Each leg of a spraying drone is a 20 mm round tube that must be held against the flat side of a frame beam. One shape has to serve on both sides of the leg: between leg and beam, and outside the leg under the nuts.
- The beam's side is 40 mm high. The leg's axis stands 12.5 mm from it, raked 5° from upright.
- Two M4 bolts, 20 mm apart along the leg, pass through beam, leg and both pieces. The nuts are 7 mm across flats.
- Hard landing: 250 N along the leg and about 210 N across it.
- Vibration from six rotors; water and spray chemicals.
- Yearly need: 160,000.

A round tube bolted straight to a flat beam would touch along a line and be crushed there. I give it a half-round seat, moulded in PA6-GF30, which is stiff enough to hold the clamp load.

The seat has a 20 mm bore whose centre lies 12.5 mm above the flat back, so 2.5 mm remains under the tube. The body stops at 11 mm. Two pieces facing each other round a leg are thus 3 mm apart, and the bolts squeeze the tube instead of closing the joint.

The back is 14 mm wide, enough for the nuts, and the sides spread to 25.6 mm at the rim, which leaves nearly 3 mm beside the tube. The length of about 38 mm stays within the beam's height and spreads the 210 N. Both bolt holes are moulded, with draft, so nothing is drilled afterwards.

The model, in CadQuery:

```python
"""Leg saddle. Half a seat for the leg, which lies along y."""

import math
import cadquery as cq

BOTH = (1, -1)
LEG_D = 20
LEG_BOLT = 10
SADDLE_T = 2.5


def tan(degrees):
    return math.tan(math.radians(degrees))


def slab(width, length, z, r):
    """A rectangle with rounded corners at height z."""
    return cq.Sketch().rect(width, length).vertices().fillet(r).moved(cq.Location(cq.Vector(0, 0, z)))


saddle = (
    cq.Workplane("XY")
    .placeSketch(slab(14, 37, 0, 2), slab(23, 37.6, 5, 2), slab(25.6, 38.4, 11, 2))
    .loft(ruled=True)
)

leg = cq.Workplane("XZ", origin=(0, 0, SADDLE_T + LEG_D / 2)).circle(LEG_D / 2).extrude(25, both=True)
saddle = saddle.cut(leg)

for s in BOTH:
    bolt = cq.Solid.makeCone(4.7 / 2 - 4 * tan(2), 4.7 / 2, 4, pnt=cq.Vector(0, s * LEG_BOLT, 0))
    saddle = saddle.cut(cq.Workplane(obj=bolt))

result = saddle
```
